Spray liquid is poured into a drone's HDPE tank through a 60 mm hole in its 3 mm wall. The hole needs a threaded neck, fixed for good and tight against leaks. Heights are from the tank's outer face.

- The screw cap has a 64 x 3 mm internal thread between heights 3.5 and 15.7. Below that its skirt is 71 mm inside and ends at height 1.
- A flat rubber ring, 63 mm outside, 52 mm inside and 2 mm thick, is squeezed between the cap and the neck's end, which stands at height 19.
- A strainer basket, 50 mm across with a rim 55.6 mm across and 1.5 mm thick, drops in from above and must not lift the ring.
- Pesticides, fertiliser and sun.
- 200 a year.

Only HDPE welds reliably to an HDPE tank, so that settles the material. Spin welding needs no glue and suits a round part. At 200 a year the neck is turned from bar, which saves a mould with a threaded cavity.

A 59.9 mm pilot, 2.5 mm long, centres the neck in the hole. Above it a 70 mm flange, 3 mm thick, rests on the tank and gives about 1,000 mm² of weld face. It fits inside the cap's skirt with 0.5 mm all round. That leaves no room for the weld's bead: if 0.5 mm melts away, about 500 mm³ is pushed out round the flange, a bead some 1.5 mm across, and the cap's skirt would land on it before the ring is squeezed. So the bead is trimmed off, flush with the flange's edge and the tank, before the cap goes on. The melting also lets the neck down by 0.5 mm, and with a flange turned 2.5 mm thick its end would stand at height 18.5, not 19. So 0.5 mm of the flange's thickness is there to melt, on its underside. The welder is set to stop at that depth, which leaves the flange 2.5 mm thick and the pilot flush with the inside of the wall.

The thread runs from height 7.5 to 19, with a 5 mm relief below it where the tool can run out. About 2.7 turns engage. The bore is 52 mm, which clears the basket by 1 mm all round and leaves 3.9 mm of wall at the relief. A step in the mouth, 56 mm across and 1.5 mm deep, takes the strainer's rim flush, so the rubber ring bears on a level face.

The part in FreeCAD (millimetres):

```python
"""Filler neck."""

import FreeCAD as App
import Part
from FreeCAD import Vector

LEAD_IN = 0.5
TANK_WALL = 3
WELD_MELT = 0.5  # melts off the flange's underside; the bead that it makes is trimmed off
FILLER = dict(thread=64, pitch=3, bore=52, hole=60, flange=70, flange_t=2.5, relief=5, neck_h=19)
STRAINER_D, STRAINER_RIM = 56, 1.5


def turned(profile):
    """A profile of (radius, place along the axis) revolved about Z."""
    points = [Vector(r, 0, z) for r, z in profile]
    face = Part.Face(Part.makePolygon(points + points[:1]))
    return face.revolve(Vector(0, 0, 0), Vector(0, 0, 1), 360)


def bored(d, start, way, depth):
    """A flat-ended hole, as a solid to take away."""
    return Part.makeCylinder(d / 2, depth, start, way)


def neck_profile(n):
    """The half section of a threaded neck, with the pilot and flange by which it is spin-welded into the tank. The tank's outer face is z = 0, and the neck is drawn at its height once welded."""
    r, root, start, pilot = n["thread"] / 2, n["thread"] / 2 - 0.7 * n["pitch"], n["flange_t"] + n["relief"], n["hole"] / 2 - 0.05
    return [(n["bore"] / 2, -TANK_WALL), (pilot - LEAD_IN, -TANK_WALL), (pilot, LEAD_IN - TANK_WALL), (pilot, -WELD_MELT), (n["flange"] / 2, -WELD_MELT), (n["flange"] / 2, n["flange_t"]), (root, n["flange_t"]),
            (root, start), (r, start), (r, n["neck_h"] - 1), (r - 1, n["neck_h"]), (n["bore"] / 2, n["neck_h"])]


neck = turned(neck_profile(FILLER))
neck = neck.cut(bored(STRAINER_D, Vector(0, 0, FILLER["neck_h"]), Vector(0, 0, -1), STRAINER_RIM))

result = neck
Part.show(result)
```
